Inside a robot's hollow head, a frame must link the shell to the servo that nods it. Take the nodding axis as origin, x sideways, y to the rear and z up. A horn and an idler face outward at x = ±25.5 mm, each 26 mm across with a 10 mm boss 2 mm high and M2.5 threads every 45° on a 22 mm circle; the frame has to go on from above. The shell is fixed by four M3 screws at y = -28 and 55, z = 47, where its sides are 70.9 mm from the middle and lean inward by 14°; its screw bosses end 4.5 mm inside that surface. The neck below is 41 mm wide, with corners 24.8 mm up at y = 14 and 19.8 mm up at y = 41, and the head tips 25° both ways over it. The servo stalls at 4.8 N m. Five a year, indoors.

Two ears, a plate and two cross bars do the job as one PA12 print. It is printed on end, so that the layers run from the plate into the ears.

- Ears: 4 mm thick with 0.15 mm of play a side. Each has a slot, open below, that passes over the boss, and a bevelled lower edge to lead it on. The four screws therefore sit level with the axis and above it, in steel sleeves that keep the nylon from creeping.
- Strength: just above the screws one ear is about 33 mm wide, so 4.8 N m in its plane gives 4800 / (4 × 33² / 6) = 7 MPa. The plate is the weak spot. The shell's screws, 83 mm apart, hold the torque with 4800 / 83 = 58 N at each end, and the rear ones sit 35 mm behind the ear. The idler's ear turns freely, so the 18 mm strip beside the window on the horn's side may carry it all. In a 4 mm plate that would give 58 × 35 / (18 × 4² / 6) = 42 MPa. That pulls across the layers, where printed PA12 breaks at about as much. The plate is therefore 8 mm thick, which brings the stress down to 58 × 35 / (18 × 8² / 6) = 11 MPa.
- Plate: 8 mm thick, from 40 to 48 mm above the axis. Tipped 25°, the neck's rear corner rises to 35 mm, which leaves nearly 5. A 35 × 53 mm window saves mass.
- Cross bars: 11 mm wide, at the shell's screws, with bosses for M3 inserts square to the leaning sides.

The model, in CadQuery:

```python
"""Head fork."""

import math
import cadquery as cq

HEIGHT = 840
ANKLE_HEIGHT, SHANK, THIGH = 78, 166, 148
NECK_Z = 322
NECK_RISE = 24
CROWN = HEIGHT - ANKLE_HEIGHT - SHANK - THIGH - NECK_Z - NECK_RISE
PLAY = 0.3
INSERT_D, INSERT_LENGTH = 4, 6
HORN_GRIP = 3  # length of the sleeves
SLEEVE_HOLE, SLEEVE_FLANGE, SLEEVE_RIM = 4, 5.5, 0.5  # rim is the flange's thickness
SQUEEZE = 0.04
HORN_FACE = 25.5
HORN_CIRCLE = 22
HORN_BOSS = 10
SERVO_PLAY = 0.15
FORK_FACE = HORN_FACE + SERVO_PLAY
SHELL_BOSS_D, SHELL_SINK, SHELL_GRIP = 9, 1.8, 2.7
EAR_R = 15
HEAD_ROWS = [(21, 77.5), (CROWN, 57)]  # z, half width
HEAD_EAR_HOLES = (0, 45, 135, 180)
HEAD_PLATE_Z, HEAD_EAR_T, HEAD_SCREWS, HEAD_SCREW_Z = (40, 48), 4, (-28, 55), 47


def whole(half):
    """A symmetric outline from its half at +x."""
    return [*half, *[(-x, y) for x, y in reversed(half)]]


def circle_of(d, angles):
    return [(d / 2 * math.cos(math.radians(a)), d / 2 * math.sin(math.radians(a))) for a in angles]


def half_width(z):
    (z0, x0), (z1, x1) = HEAD_ROWS
    return x0 + (x1 - x0) * (z - z0) / (z1 - z0)


HEAD_SIDE = (HEAD_ROWS[1][0] - HEAD_ROWS[0][0], 0, HEAD_ROWS[0][1] - HEAD_ROWS[1][1])

low, high = HEAD_PLATE_Z
reach = half_width(HEAD_SCREW_Z) - 7
length = HEAD_SCREWS[1] - HEAD_SCREWS[0]
plate = cq.Workplane("XY", origin=(0, sum(HEAD_SCREWS) / 2, low))
window = plate.rect(2 * (HORN_FACE - 8), length - 30).extrude(high - low).edges("|Z").fillet(6)
fork = plate.rect(2 * (HORN_FACE + 10), length).extrude(high - low).cut(window)

# cross bars that reach the shell's sides
bars = (
    cq.Workplane("XY", origin=(0, 0, low - 2))
    .pushPoints([(0, y) for y in HEAD_SCREWS])
    .rect(2 * reach, SHELL_BOSS_D + 2)
    .extrude(HEAD_SCREW_Z + 4 - (low - 2))
)
fork = fork.union(bars)

# bosses with holes for the inserts, square to the shell's sides
side = (
    cq.Workplane(cq.Plane(origin=(half_width(HEAD_SCREW_Z), 0, HEAD_SCREW_Z), xDir=(0, 1, 0), normal=HEAD_SIDE))
    .workplane(offset=-SHELL_SINK - SHELL_GRIP)
    .pushPoints([(y, 0) for y in HEAD_SCREWS])
)
bosses = side.circle(SHELL_BOSS_D / 2).extrude(-8)
holes = side.circle(INSERT_D / 2).extrude(-INSERT_LENGTH - 1)
fork = fork.union(bosses).union(bosses.mirror("YZ")).cut(holes).cut(holes.mirror("YZ"))

ear = (
    cq.Workplane("YZ", origin=(FORK_FACE, 0, 0))
    .circle(EAR_R)
    .extrude(HEAD_EAR_T)
    .polyline(whole([(EAR_R, 0), (EAR_R + 5, low + 1)]))
    .close()
    .extrude(HEAD_EAR_T)
)
horn_slot = (
    cq.Workplane("YZ", origin=(FORK_FACE, 0, 0))
    .circle((HORN_BOSS + PLAY) / 2)
    .extrude(HEAD_EAR_T)
    .polyline(whole([(HORN_BOSS / 2 + 0.6, -EAR_R), ((HORN_BOSS + PLAY) / 2, 0)]))
    .close()
    .extrude(HEAD_EAR_T)
)
lead_in = (
    cq.Workplane("XZ", origin=(FORK_FACE, 0, 0))
    .polyline([(0, 3 - EAR_R), (0, -EAR_R), (3, -EAR_R)])
    .close()
    .extrude(EAR_R, both=True)
)
ear = (
    ear.cut(horn_slot)
    .cut(lead_in)
    .faces(">X")
    .workplane(origin=(0, 0, 0))
    .pushPoints(circle_of(HORN_CIRCLE, HEAD_EAR_HOLES))
    .cboreHole(SLEEVE_HOLE, SLEEVE_FLANGE + 2 * PLAY, HEAD_EAR_T - HORN_GRIP + SLEEVE_RIM - SQUEEZE)
)

result = fork.union(ear).union(ear.mirror("YZ"))
```
